Each crank in our reducer runs in a pair of tapered bearings that must be preloaded to 0.8 kN. You're designing the piece that sets it.

It lies in a 37.98 mm bore, between the bearing cup's back face and a 1.5 mm circlip. The cup's face runs from 29.1 to 37 mm in diameter. The space between cup and circlip is nominally 1 mm, but varies from unit to unit with the stack of parts. Inside the cup, the roller cage turns at up to 26.4 mm diameter and mustn't be touched. In an emergency stop the cup pushes back with about 5 kN. Nothing here rotates against your part, and it sits in grease. Plan for 10,000 a year.

Thickness is the only working dimension, so everything else stays simple: a flat ring, nominally 1 mm, ground to suit each measured stack.

Outside it is 37.6 mm, which drops into the bore with 0.19 mm a side and can't hang up. The 30 mm hole covers nearly all of the cup's face and stays 1.8 mm a side clear of the roller cage.

On the cup's side the emergency load is 5,000/368 = 14 MPa. Even at about twice that on the narrower circlip, plain C45 needs no hardening. Blanking suits the quantity, and the flat faces are quick to grind. The ring also spreads the circlip's narrow contact over the cup.

The model, in OpenSCAD:

```openscad
// Crank shim.

$fn = 96;

TAPER_OUT_D = 38;
SHIM_T = 1;
SHIM_PLAY = 0.4;
CRANK_SHIM_D = 30;
outside_d = TAPER_OUT_D - SHIM_PLAY;
inside_d = CRANK_SHIM_D;
thickness = SHIM_T;

module ring() {
    linear_extrude(height = thickness)
        difference() {
            circle(d = outside_d);
            circle(d = inside_d);
        }
}

ring();
```
